An energy chain carries a cable and an air hose to a lifting ram, and something has to join the chain's moving end to the ram.

Start from two M6 threads in the ram's flat side wall, one above the other, 22 mm apart. The chain's end bracket has a flat mounting face, upright and square to that wall, 40 mm to one side of the threads' line. The chain lies on the threads' side of that face. Its two M6 inserts lie level, at a height midway between the two threads, 158 and 228 mm out from the wall. Screws can reach them only from the side away from the chain.

The ram runs at 0.8 m/s. Allow 50 N at the chain in any direction. There's oil mist about. Quantity: 20 a year.

Two flat faces at right angles suggest one folded strip. It is S235, 44 mm wide and 8 mm thick, laser-cut with its holes and bent once at 12 mm inside radius. The short leg is 64 mm and lies on the ram; the long one reaches 243 mm, 15 mm past the outer insert.

The worst direction is across the flat. There 50 N at 193 mm gives about 21 MPa and, with the short leg's give, up to 0.5 mm of sway, so the chain's end stays put. Up and down, the strip works on its 44 mm edge and is much stiffer.

All four holes are 6.6 mm clearance holes. The ram's wall and the chain's inserts hold the threads, so the bracket needs no tapping. The fold turns toward the chain's side, which leaves the back free for its screws.

CAD program (OpenSCAD, mm):

```openscad
// Z tow bracket, drawn on its side.
//
// The ram's wall is the plane x = 0, and x runs out from it. The y axis is upright in use, with 0 midway between the ram's threads.
// The chain's mounting face lies at z = 8, and the threads' line at z = 48.

$fn = 96;

ram_y = -550;
ram_w = 150;
tongue_holes_w = 70;
z_chain_y = -282;
tow_w = 44;
tow_t = 8;
tow_r = 12;
tow_flange = 64;
tow_hole_z = 48;
tow_holes_w = 22;
tow_past = 50;
z_tow_reach = z_chain_y - ram_y - ram_w / 2;
clearance_m6 = 6.6;  // ISO 273
eps = 0.01;

function pair(span, middle = 0) = [middle - span / 2, middle + span / 2];

// The quadrant beyond [low, low], up to [right, top], with its corner rounded.
module rounded_corner(low, right, top, r) {
    hull() {
        translate([low + r, low + r]) circle(r);
        polygon([[low, top], [right, low], [right, top]]);
    }
}

// Sheet of thickness t, bent to an L with the inside radius r.
module bent_section(length, height, t, r) {
    difference() {
        rounded_corner(0, length, height, r + t);
        rounded_corner(t, length + 1, height + 1, r);
    }
}

module clear_hole() {
    translate([0, 0, -eps]) cylinder(d = clearance_m6, h = tow_t + 2 * eps);
}

module tow_holes(reach) {
    // flange
    for (y = pair(tow_holes_w))
        translate([0, y, tow_hole_z]) rotate([0, 90, 0]) clear_hole();
    // chain
    for (x = pair(tongue_holes_w, reach))
        translate([x, 0, 0]) clear_hole();
}

module bracket(reach) {
    difference() {
        rotate([90, 0, 0])
            linear_extrude(height = tow_w, center = true)
                bent_section(reach + tow_past, tow_flange, tow_t, tow_r);
        tow_holes(reach);
    }
}

bracket(z_tow_reach);
```
